At the top of a vapour-jet pump, a vertical tube feeds the uppermost nozzle. Design the piece between the tube and the nozzle's cap. Heights are from the tube's top edge.

The tube is 90 outside and 86 inside. An M10 rod of S235 runs up its axis and through the cap; its nut sits on the cap and clamps everything below it. The cap is a spinning whose flat underside must rest at 31; from radius 52 there, its inner wall falls 48 for every 33 outwards. Your piece carries the cap, stays centred in the tube and forms the nozzle's throat with that wall, a ring 4.5 to 5.5 wide. That ring must be the narrowest place the vapour meets.

An inrush of air can press the cap down with 2.4 kN. All of it works in vacuum, in silicone oil vapour at up to 240 °C. One per pump, 200 pumps a year.

The throat comes first. A rim of radius 57, its top edge at 15, stands 4.9 from the cap's wall and gives a ring of about 1,830 mm². Six 25 mm holes feed it with 2,945 mm², 1.6 times as much, so the throat does the metering.

A spigot 10 long fits the tube with 0.3 a side, and a narrow shoulder sits on the tube's edge. From there the outside flares to the rim. A central boss, 24 across, rises to 31 and sets the cap's height. The rod passes through a 10.5 bore.

Only 2.5 mm of metal stands between neighbouring holes, but the body there is 25 thick, and 2.4 kN bends it to about 25 MPa. The rod's nut presses on the boss too. At 240 °C S235 yields at about 170 MPa, so the rod, with 58 mm² in its thread, can pull 9.9 kN at most. Together with the 2.4 kN that makes about 130 MPa, which the piece still bears. It is turned from S235 bar, drilled, and nickel plated against the oil.

The model, in FreeCAD:

```python
"""Orifice plug. Its rim forms the top nozzle's throat with the cap, whose height the boss sets."""

import FreeCAD as App
import Part
from FreeCAD import Vector

SHEET = 2
PLUG_PLAY = 0.3
TUBE_R = 45
PLUG_SPIGOT, PLUG_R, PLUG_FLARE, PLUG_H, PLUG_BOSS, PLUG_TOP = 10, 57, 12, 15, 12, 31
PLUG_BORE, ORIFICE, ORIFICES, ORIFICE_R = 10.5, 25, 6, 27.5

spigot = TUBE_R - SHEET - PLUG_PLAY
piece = Part.makeCylinder(spigot, PLUG_SPIGOT, Vector(0, 0, -PLUG_SPIGOT)).multiFuse([
    Part.makeCone(TUBE_R + 1, PLUG_R, PLUG_FLARE),
    Part.makeCylinder(PLUG_R, PLUG_H - PLUG_FLARE, Vector(0, 0, PLUG_FLARE)),
    Part.makeCylinder(PLUG_BOSS, PLUG_TOP - PLUG_H, Vector(0, 0, PLUG_H)),
]).removeSplitter()

length = PLUG_SPIGOT + PLUG_TOP + 2
holes = [Part.makeCylinder(PLUG_BORE / 2, length, Vector(0, 0, -PLUG_SPIGOT - 1))]
orifice = Part.makeCylinder(ORIFICE / 2, length, Vector(ORIFICE_R, 0, -PLUG_SPIGOT - 1))
for i in range(ORIFICES):
    holes.append(orifice.rotated(Vector(0, 0, 0), Vector(0, 0, 1), i * 360 / ORIFICES))

result = piece.cut(holes)
Part.show(result)
```
